A robot's shoulder casting is open on its left side, where a joint bearing and a moving cable loop lie. Design the cover that closes it.

Sizes are in millimetres from the joint's axis (x forward, z up) and from the shoulder's middle plane.
- The cover stands on a machined rim, 59 from the middle plane. Its outside must run on from the casting's skin. At the rim that is an arc of about 57 radius round the axis; below it, the skin stays between 52 and 58 to either side, down to a cast sill at z = -141.
- M3 threads, all level with the rim: x = ±49.5 at z = -125 and -36; x = ±34.5 at z = -135; x = ±43 at z = -134.5; and one at x = 18.2, z = 43.9.
- The cable loop reaches 79 from the middle plane. The cover may reach 100.
- A cast boss, 38 × 14 with rounded ends, sticks out to 81 at x = 0, z = -140, and must stay reachable. Round it the rim is unmachined and 2 higher, for x = ±21. Sponge tape will close the gap there.

The robot is white, works indoors to IP40, and 1,500 a year are made.

A domed shell with no drive load, needed in white: I mould it in coloured PC-ABS, so it needs no paint.

The wall is 2.5 mm. The dome reaches 88 mm from the middle plane and its inside 85.5 mm, so the crown stands 6.5 mm beyond the cable loop. Toward the flanks the room narrows, and the loop's movement has to be tested there. The flanks lean with the casting's draft, so the shell leaves its mould straight off the rim.

At the sill the shell gets an end wall that stands on the rim, 1 mm clear of the rough casting. It meets the roof in an inside radius of 1.25 mm.

The boss passes through a notch with 1 mm of room all round. The end wall follows the notch, so the inside stays closed. Over the raised land the edge is cut back by 3 mm for x = ±25.5: 2 mm for the land and 1 mm for its rough surface. Sponge tape 1.5 mm thick, stuck along the sill and round the boss, closes the way to that gap: the end wall squeezes it to 1 mm.

All nine screws sit in wells 6.2 mm wide, each inside a boss with 1.5 mm walls that reaches down to the rim. At x = ±49.5 the flank slants across the wells, so there the outer wall thins to an edge. At z = -125 it ends 1 mm or less above the head's seat, and the 3 mm head stands up to 2 mm out of the flank. These two cap screws must therefore change to M3 button screws, which fit the same wells. Their head is about 0.3 mm high at its edge and 1.65 mm at its top; the flank passes at least 0.6 mm and 2.1 mm above the seat there, so the head stays inside it.

The part in FreeCAD (millimetres):

```python
"""Left shoulder cover."""

import math
import FreeCAD as App
import Part
from FreeCAD import Vector

X, Y = Vector(1, 0, 0), Vector(0, 1, 0)
DRAFT = 1.5
STOCK = 2  # on the machined faces of castings
SILL_GAP = 1  # from a cover to a raw cast face
COVER_END_DRAFT = 0.6
CLEARANCE = 3.4
CAP_HEAD = 5.5  # ISO 4762

SHOULDER_SKIN = (
    (-170, -78, 78, 78, 2, 2),
    (-152, -78, 78, 78.5, 2, 2),
    (-115, -75, 76, 84, 2.1, 2.5),
    (-75, -64, 63, 86, 2.1, 4),
    (-35, -59, 59, 88, 2, 7),
    (0, -59, 59, 88, 2, 9),
)
SHOULDER_RIM = 59
SILL = -141
PAD = (38, 14, 1)  # length, height, rise above the sill
SILL_STEP = 25.5
SHOULDER_COVER_SCREWS = ((-49.5, -125), (49.5, -125), (-49.5, -36), (49.5, -36))
SILL_SCREWS = ((34.5, 6), (43, 6.5))  # from the middle, above the sill
CROWN_SCREW = (95, 67.5)  # bolt circle, angle
COVER_WALL = 2.5
BOSS_WALL = 1.5
HEAD_PLAY = 0.7
COVER_FILLET = COVER_WALL / 2  # inside a shoulder cover's end wall


def polar(radius, angle):
    return radius * math.cos(math.radians(angle)), radius * math.sin(math.radians(angle))


def bisect(keys, key):
    return sum(k <= key for k in keys)


def between(keys, values, key):
    """The point for key, on straight lines through the values."""
    i = min(max(bisect(keys, key), 1), len(keys) - 1)
    share = (key - keys[i - 1]) / (keys[i] - keys[i - 1])
    return [a + (b - a) * share for a, b in zip(values[i - 1], values[i])]


def skin_quarter(back, front, half, p, q):
    """A quarter of a superellipse, leaning in by the draft from the parting at y = 0."""
    deep, lean = (front - back) / 2, math.tan(math.radians(DRAFT))
    turns = [math.pi / 8 * (1 - math.cos(k * math.pi / 200)) ** 2 for k in range(201)]
    widths = [half * math.sin(t) ** (2 / q) for t in turns]
    return [((deep - lean * y) * max(math.cos(t), 0) ** (2 / p), y) for t, y in zip(turns, widths)]


def round_end_quarter(meridian, height):
    """A quarter of the section at height through the body that the meridian sweeps about Y."""
    deep, keys = math.sqrt(meridian[0][0] ** 2 - height**2), [-radius for radius, _ in meridian]
    steps = [deep * math.cos(k * math.pi / 400) for k in range(1, 201)]
    return [(deep, 0), *((x, between(keys, meridian, -math.hypot(x, height))[1]) for x in steps)]


def spline(points, start, end):
    """A cubic spline with a knot at each point, one unit apart, and the given end derivatives."""
    poles = [points[0], points[0] + start * (1 / 3), *points[1:-1], points[-1] - end * (1 / 3), points[-1]]
    last = len(poles) - 3
    for _ in range(40):
        for i in range(2, last + 1):
            at, before, after = points[i - 1], poles[i - 1], poles[i + 1]
            if i == 2:
                poles[i] = (at * 12 - before * 3 - after * 2) * (1 / 7)
            elif i == last:
                poles[i] = (at * 12 - before * 2 - after * 3) * (1 / 7)
            else:
                poles[i] = (at * 6 - before - after) * 0.25
    curve = Part.BSplineCurve()
    knots = [float(k) for k in range(len(points))]
    curve.buildFromPolesMultsKnots(poles, [4] + [1] * (len(points) - 2) + [4], knots, False, 3)
    return curve.toShape()


def skin_section(z, mid, fine):
    deep, half = fine[0][0], fine[-1][1]
    run = [0]
    for a, b in zip(fine, fine[1:]):
        run.append(run[-1] + math.hypot((a[0] - b[0]) / deep, (a[1] - b[1]) / half))
    quarter = [between(run, fine, k * run[-1] / 8) for k in range(8)]
    dx, dy = (20 * (b - a) for a, b in zip(fine[0], between(run, fine, run[-1] / 160)))
    flank = [*quarter, (0, half), *((-x, y) for x, y in reversed(quarter))]
    return Part.Wire([
        spline(
            [Vector(mid + side * x, side * y, z) for x, y in flank],
            Vector(side * dx, side * dy, 0),
            Vector(side * dx, -side * dy, 0),
        )
        for side in (1, -1)
    ])


def skin_row(rows, z):
    """The row at z, on curves that pass through the given rows without overshoot."""
    z = min(max(z, rows[0][0]), rows[-1][0])
    rates = [[(v - u) / (b[0] - a[0]) for u, v in zip(a, b)] for a, b in zip(rows, rows[1:])]
    slopes = [rates[0], *([2 * p * q / (p + q) if p * q > 0 else 0 for p, q in zip(a, b)] for a, b in zip(rates, rates[1:])), rates[-1]]
    k = min(bisect([row[0] for row in rows], z), len(rates)) - 1
    h = rows[k + 1][0] - rows[k][0]
    t = (z - rows[k][0]) / h
    weights = ((1 + 2 * t) * (1 - t) ** 2, t * t * (3 - 2 * t), t * (1 - t) ** 2 * h, t * t * (t - 1) * h)
    return [sum(w * v for w, v in zip(weights, values)) for values in zip(rows[k], rows[k + 1], slopes[k], slopes[k + 1])]


def shoulder_skin(wall=0):
    """The link's outer body, or the room that lies wall inside it. The round end is a barrel about Y."""
    rows = SHOULDER_SKIN

    def inset(z):
        row, below, above = (skin_row(rows, z + dz) for dz in (0, -1, 1))
        return [z, *(row[i] + inward * wall * math.hypot(1, (above[i] - below[i]) / 2) for i, inward in ((1, 1), (2, -1), (3, -1))), *row[4:]]

    def barrel(row):
        heights = [polar(row[2], angle)[1] for angle in (12, 24, 35, 46, 56, 64, 70, 74, 77, 79.5, 82, 84.5, 87)]
        meridian = skin_quarter(*row[1:])
        return [skin_section(row[0] + height, 0, round_end_quarter(meridian, height)) for height in heights]

    start, length = rows[0][0], rows[-1][0] - rows[0][0]
    count = round(length / 13)
    laid = [inset(start + length * k / count) for k in range(count + 1)]
    sections = [skin_section(row[0], (row[1] + row[2]) / 2, skin_quarter(*row[1:])) for row in laid]
    return Part.makeLoft(sections + barrel(laid[-1]), True, False, False, 8)


FAR = 400


def cover_zone(start, end=FAR):
    """All that lies beyond the cover's rim, between its two drafted ends."""
    lean = 50 * math.tan(math.radians(COVER_END_DRAFT))
    near, far = SHOULDER_RIM, SHOULDER_RIM + 50
    profile = [(near, start), (far, start + lean), (far, end - lean), (near, end), (near, start)]
    face = Part.Face(Part.makePolygon([Vector(-FAR / 2, y, z) for y, z in profile]))
    return face.extrude(X * FAR)


def pad_notch(gap):
    length, height, rise = PAD
    corner = height / 2 - 1
    dx, dz = length / 2 - corner, height - corner
    middle = SILL + rise - height / 2
    wires = []
    for y, radius in (
        (SHOULDER_RIM - 1, corner + gap),
        (SHOULDER_RIM + 39, corner + gap + 40 * math.tan(math.radians(1))),
    ):
        arcs = []
        for k, (sx, sz) in enumerate(((1, 1), (-1, 1), (-1, -1), (1, -1))):
            turns = [polar(radius, 90 * k + angle) for angle in (0, 45, 90)]
            arcs.append([Vector(sx * dx + u, y, middle + sz * dz + v) for u, v in turns])
        edges = []
        for a, b in zip(arcs, arcs[1:] + arcs[:1]):
            edges += [Part.Arc(*a).toShape(), Part.LineSegment(a[2], b[0]).toShape()]
        wires.append(Part.Wire(edges))
    return Part.makeLoft(wires, True, True)


# Each screw sinks into a boss of its own
height, sink = 40, CAP_HEAD + HEAD_PLAY
flare = height * math.tan(math.radians(1))


def screw_well(x, z):
    at = Vector(x, SHOULDER_RIM, z)
    hole = Part.makeCylinder(CLEARANCE / 2, COVER_WALL + 1, at - Y, Y)
    head = Part.makeCone(sink / 2, sink / 2 + flare, height - COVER_WALL, at + Y * COVER_WALL, Y)
    return hole.fuse(head)


def screw_boss(x, z, turn):
    """The cone's seam is turned about Y, to lie in the nearest wall."""
    radius = sink / 2 + BOSS_WALL
    boss = Part.makeCone(radius, radius + flare, height + 1)
    rotation = App.Rotation(Y, turn) * App.Rotation(X, -90)
    boss.Placement = App.Placement(Vector(x, SHOULDER_RIM - 1, z), rotation)
    return boss


crown_x, crown_z = polar(CROWN_SCREW[0] / 2, CROWN_SCREW[1])
screws = [(x, z, 0 if x > 0 else 180) for x, z in SHOULDER_COVER_SCREWS]
screws += [(end * x, SILL + rise, 90) for x, rise in SILL_SCREWS for end in (1, -1)]
screws.append((crown_x, crown_z, -90))

# At the sill the cover has an end wall, which stands on the rim
start = SILL + SILL_GAP
outer = shoulder_skin().common(cover_zone(start).cut(pad_notch(SILL_GAP)))
room = shoulder_skin(COVER_WALL).common(cover_zone(start + COVER_WALL).cut(pad_notch(SILL_GAP + COVER_WALL)))
if room.ShapeType == "Compound":
    room = room.Solids[0]

roof = max((f for f in room.Faces if isinstance(f.Surface, Part.BSplineSurface)), key=lambda f: f.Area)
room = room.makeFillet(COVER_FILLET, [e for e in roof.Edges if e.CenterOfMass.y > SHOULDER_RIM + COVER_FILLET])
room = room.cut([screw_boss(x, z, turn) for x, z, turn in screws])

step_height = STOCK + SILL_GAP
lean = step_height * math.tan(math.radians(DRAFT))
low, high = SILL - PAD[1], SILL + PAD[1]
step = Part.makeWedge(
    -SILL_STEP, SHOULDER_RIM, low, low + lean, -SILL_STEP + lean,
    SILL_STEP, SHOULDER_RIM + step_height, high, high - lean, SILL_STEP - lean,
)

cover = outer.cut([screw_well(x, z) for x, z, _ in screws])
cover = cover.cut(room).cut(step)

result = cover.removeSplitter()
Part.show(result)
```
